Dust and small stones must not escape sideways under the wall of a sweeper's broom chamber. This flexible part closes the gap down to the road.

Measured from the middle of the screw line, which is 68 mm above the road:
- Four M6 screws at −150, −95, 95 and 150 mm along the wall.
- A 3 mm steel strip clamps it, from 11 mm above to 11 mm below the screw line, and dips to 28 mm below it where the broom's arm comes down.
- The broom's arm moves in the same plane. At its lowest, its round end (radius 38) is centred 26 mm forward of the middle and 30 mm above the screw line.
- The lower edge must clear flat paving by about 5 mm and give way to stones and steps.
- Sun, rain, salt and grit. It is replaced when worn, on either side of the machine.
- 400 a year.

Giving way without tearing calls for rubber, and standing outdoors for EPDM. A 5 mm sheet is stiff enough to hang straight, yet folds under a stone. The shape is flat, so it is die-cut, and the same piece turns over for the other side.

It is 340 mm long and reaches from 11 mm above the screw line to 62 mm below it, which leaves 6 mm to the road.

The arm's end dips to 8 mm below the screw line. A notch 95 mm wide and 12 mm deep below that line lets it in with about 4 mm to spare underneath, and leaves 50 mm of rubber below as a seal. The four holes are 6.6 mm, so the screws pass freely and the strip does the clamping.

The part in build123d (millimetres):

```python
"""Side skirt."""

import math
from functools import cache
from build123d import *

SKIRT_Z = 68
SIDE_SPOTS = (-150, -95, 95, 150)
RUBBER = 5
SKIRT_NOTCH = ((-75, 20), (-12, 30))


def rounded_outline(corners, plane=Plane.XY, mirrored=False):
    """A face from corners (u, v, radius); mirrored gives both halves about u = 0."""
    corners = [(*c, 0)[:3] for c in corners]
    if mirrored:
        corners = [*corners, *[(-u, v, r) for u, v, r in reversed(corners) if u]]
    edges, ends = [], []
    for before, (u, v, r), after in zip(corners[-1:] + corners, corners, corners[1:] + corners[:1]):
        at = Vector(u, v)
        a, b = (Vector(*before[:2]) - at).normalized(), (Vector(*after[:2]) - at).normalized()
        half = math.radians(a.get_angle(b)) / 2
        if half > math.pi / 2 - 1e-6:
            continue
        ends.append((at + a * r / math.tan(half), at + b * r / math.tan(half), r and at + (a + b).normalized() * (r / math.sin(half) - r)))
    for (start, end, middle), following in zip(ends, ends[1:] + ends[:1]):
        if (end - start).length > 1e-6:
            edges.append(Edge.make_three_point_arc(start, middle, end))
        if (following[0] - end).length > 1e-6:
            edges.append(Edge.make_line(end, following[0]))
    face = Face(Wire(edges))
    return plane * (face if face.normal_at().Z > 0 else -face)


CLEARANCE = {3: 3.4, 4: 4.5, 5: 5.5, 6: 6.6, 8: 9, 10: 11, 12: 13.5}


def holes(diameter, *points):
    """Round holes in the sketch at hand."""
    with Locations(*points):
        Circle(diameter / 2, mode=Mode.SUBTRACT)


def window(ranges, radius):
    (x0, x1), (y0, y1) = ranges
    return rounded_outline([(x0, y0, radius), (x1, y0, radius), (x1, y1, radius), (x0, y1, radius)])


def strip(span, heights, spots, thickness, notch=None):
    """A skirt or its clamp strip, about the line of its M6 screws. It dips under the notch, into which a roller arm sinks."""
    with BuildPart() as piece:
        with BuildSketch():
            add(window((span, heights), 3))
            if notch:
                (front, rear), (low, _) = notch
                add(window(((front - 16, rear + 16), (low - 16, heights[1])), 8))
                add(window(notch, 8), mode=Mode.SUBTRACT)
            holes(CLEARANCE[6], *[(u, 0) for u in spots])
        extrude(amount=thickness)
    return piece.part


SIDE_SPAN = (-170, 170)
GROUND_GAP = 6


@cache
def make_side_skirt():
    return strip(SIDE_SPAN, (GROUND_GAP - SKIRT_Z, 11), SIDE_SPOTS, RUBBER, SKIRT_NOTCH)


result = make_side_skirt()
```
